Two steel straps and a wooden grip make up a kettle's handle, and this piece holds the three together for good. From the middle of the grip, the straps' outer faces are 57 mm to either side, each with a 5.2 mm hole on the axis, and the 110 mm of wood between the straps has a 5.3 mm bore. Tipping the kettle over tries to pry the straps off the wood and puts up to 230 N of pull on the piece; its ends lie beside the user's hand, near steam. Assembly is by hand, 20,000 a year, and must leave no looseness.

One long rivet does the job. A threaded rod would need nuts, which can work loose and would stand out beside the hand.

It is soft C10C wire, 5 mm across, which passes the straps with 0.2 mm of play. The pull is no problem: 230 N / 19.6 mm² = 12 MPa.

Each end has a domed head, 7 mm across and 2.2 high. This covers the 5.2 mm hole by 0.9 mm all round and leaves no sharp edge. The heads are 114 mm apart, so they seat on the straps and draw them onto the wood.

One head is formed cold, like a nail's. The rod then goes through strap, grip and strap, and the other end is spun over until the joint is tight. This is why the shank has one diameter and the steel is soft. The rod is blackened before assembly.

The part in CadQuery (millimetres):

```python
"""Grip rod. One long rivet: it draws both straps tight on the ends of the grip, which brace the bail's corners."""

import cadquery as cq

GRIP_L = 110
STRAP_T = 2
PIN_D = 5
ROD_HEAD_D, ROD_HEAD_H = 7, 2.2


def dome(d, h):
    """A domed head that stands on z = 0."""
    radius = (d**2 / 4 + h**2) / (2 * h)
    upper = cq.Workplane("XY").box(2 * d, 2 * d, 2 * h, centered=(True, True, False))
    return cq.Workplane("XY").sphere(radius).translate((0, 0, h - radius)).intersect(upper)


reach = GRIP_L / 2 + STRAP_T
head = dome(ROD_HEAD_D, ROD_HEAD_H).translate((0, 0, reach))
rod = (
    cq.Workplane("XY")
    .circle(PIN_D / 2)
    .extrude(reach, both=True)
    .union(head)
    .union(head.mirror("XY"))
)

result = rod
```
